- Shows a robot's status in green, all round its tool end.
- Datum: the shoulder on which it stands, z towards the tool.
- The shoulder is 100 mm in outside diameter. From it a 98 mm aluminium neck rises to z = 12, with a 2 mm O-ring in a groove of 94.9 mm at z = 6.5 to 9.2.
- Lamps sit on a 97 mm board whose face is at z = 15.6.
- The tool flange, 110 mm across, covers the top at z = 22. Soft foam under it, 0.8 mm thick when squeezed, seals the joint.
- No working load, but knocks from blanks and hands.
- Coolant mist at IP54, 5 to 40 °C, assembled at about 20 °C.
- Yearly need: 400.

The part has to pass light and seal at both ends. Green-tinted acrylic does the first without a separate filter. At 400 a year I turn it, rather than pay for a mould.

It is a plain ring, 98.1 mm inside, 110 mm outside and 21.2 mm high. That fills the space from the shoulder to the squeezed foam and covers the lamps' level over the full circle. The outside matches the flange, so no edge stands out. The wall of nearly 6 mm stands up to knocks.

The bore is smooth, since the O-ring seals on it. Its 0.1 mm of play also allows for cold: acrylic shrinks more than aluminium, by about 46 × 10⁻⁶ × 98 × 15 = 0.07 mm on cooling to 5 °C, so the ring does not grip the neck and crack.

The bore's lower mouth has a chamfer 0.5 mm wide and 1.5 mm high, to lead it over the O-ring, which stands out to 94.9 + 2 × 2 = 98.9 mm. A 0.3 mm chamfer would open the mouth to only 98.7 mm, and its edge could shave the rubber as the ring is pushed on. This one opens it to 99.1 mm and still leaves a rim of 0.45 mm standing on the shoulder.

A 2 mm chamfer breaks the lower outer edge, which overhangs the shoulder by 5 mm. There are no screw holes, which would concentrate stress in a brittle plastic.

CAD program (CadQuery, mm):

```python
"""Light ring. The shoulder on which it stands lies at z = 35 here, not at 0."""

import cadquery as cq

GASKET = 0.8
HEAD_STEP = 35
HEAD_NECK = 98
HEAD_TOP = 57
LIGHT_RING = 110
LEAD_WIDE, LEAD_HIGH = 0.5, 1.5  # the chamfer that leads the bore over the O-ring

LIGHT_RING_PROFILE = [
    (HEAD_NECK + 0.1, HEAD_TOP - GASKET),
    (LIGHT_RING, HEAD_TOP - GASKET),
    (LIGHT_RING, HEAD_STEP),
    (HEAD_NECK + 0.1 + 2 * LEAD_WIDE, HEAD_STEP),
    (HEAD_NECK + 0.1, HEAD_STEP + LEAD_HIGH),
]

lens = (
    cq.Workplane("XZ")
    .polyline([(d / 2, z) for d, z in LIGHT_RING_PROFILE])
    .close()
    .revolve(360, (0, 0, 0), (0, 1, 0))
)
lens = lens.faces(">Z").edges().chamfer(0.3)
lens = lens.faces("<Z").edges(cq.selectors.RadiusNthSelector(-1)).chamfer(2)

result = lens
```
